The pump motor of a pool cleaning robot sits in a dry plastic dome, and its shaft must come out into the water. This part plugs the dome's top, lines the motor up with its shaft seals, and takes about 15 W of heat to the flowing water. From the plane of the thermal pad, 1 mm above the motor's face: the motor is 48 mm across and its pilot, 13 mm across, reaches 2 mm up; the dome's roof is 2 mm up, and above it a 40 mm bore runs to 6 mm. Two lip seals, 6 x 16 x 5, stand one on the other on the shaft; the impeller begins at 24 mm. The plug goes in from inside. Water at 2 m depth pushes it inward with 25 N. Yearly number: 20,000; pool water may be salted.

Heat and alignment decide this part. A plastic plug would insulate the motor, so it is aluminium 6061-T6. I turn it from bar in one chucking, which makes the pilot's bore (13.05 mm) and the seals' seat (16 mm) run true to each other. Hard anodising protects it from the water.

A flange, 48 mm across and 2 mm thick, lies between motor and roof. It covers the whole thermal pad, and the motor holds it up against the 25 N. The 39.8 mm body fills the dome's bore. Its groove, 37.7 mm across and 2.15 mm wide, takes a 37 x 1.5 O-ring with about 22% squeeze.

A 21 mm boss rises to 13.5 mm and houses both seals, with a lead-in at its mouth; it also adds wetted surface. With some 1,550 mm² in moving water, at about 1,300 W/m²K, the plug passes 2 W/K: 15 W warm it by 8 K.

CAD program (OpenSCAD, mm):

```openscad
/* Heat sink. It closes the dome, centres the pump motor in its two seals, and takes the motor's heat to the water: at 2 W/K, 15 W are 8 K.
z is the height above the pool's floor, with the robot standing on it; the plane of the thermal pad is z = 171. */

$fn = 96;

PUMP_D = 48;
PUMP_Z = 128;
PUMP_H = 42;
PUMP_PILOT = 13;
DOME_TOP = 177;
SEAL_D = 16;
PUMP_SEAL_W = 5;
HEAT_PAD_T = 1;
SINK_D = 40;
SINK_GROOVE_D = 37.7;  // for an O-ring 37 x 1.5
SINK_GROOVE_W = 2.15;
SINK_Z = PUMP_Z + PUMP_H + HEAT_PAD_T;
DOME_ROOF = SINK_Z + 2;
PUMP_SEAL_Z = SINK_Z + 3;
SINK_GROOVE_Z = DOME_ROOF + 1;
SINK_TOP = PUMP_SEAL_Z + 2 * PUMP_SEAL_W + 0.5;

// Corners [radius, z] of the heat sink's outside, from its top, without the groove.
function sink_profile() =
    let (boss = SEAL_D / 2 + 2.5, r = SINK_D / 2 - 0.1)
    [
        [boss - 0.5, SINK_TOP],
        [boss, SINK_TOP - 0.5],
        [boss, DOME_TOP],
        [r - 0.3, DOME_TOP],
        [r, DOME_TOP - 0.3],
        [r, DOME_ROOF],
        [PUMP_D / 2, DOME_ROOF],
        [PUMP_D / 2, SINK_Z]
    ];

bore = PUMP_PILOT / 2 + 0.025;
seat = SEAL_D / 2;

module sink() {
    rotate_extrude()
        difference() {
            polygon(concat(
                [
                    [bore, SINK_Z],
                    [bore, PUMP_SEAL_Z],
                    [seat, PUMP_SEAL_Z],
                    [seat, SINK_TOP - 0.5],
                    [seat + 0.5, SINK_TOP]
                ],
                sink_profile()
            ));
            translate([SINK_GROOVE_D / 2, SINK_GROOVE_Z])
                square([2, SINK_GROOVE_W]);
        }
}

sink();
```
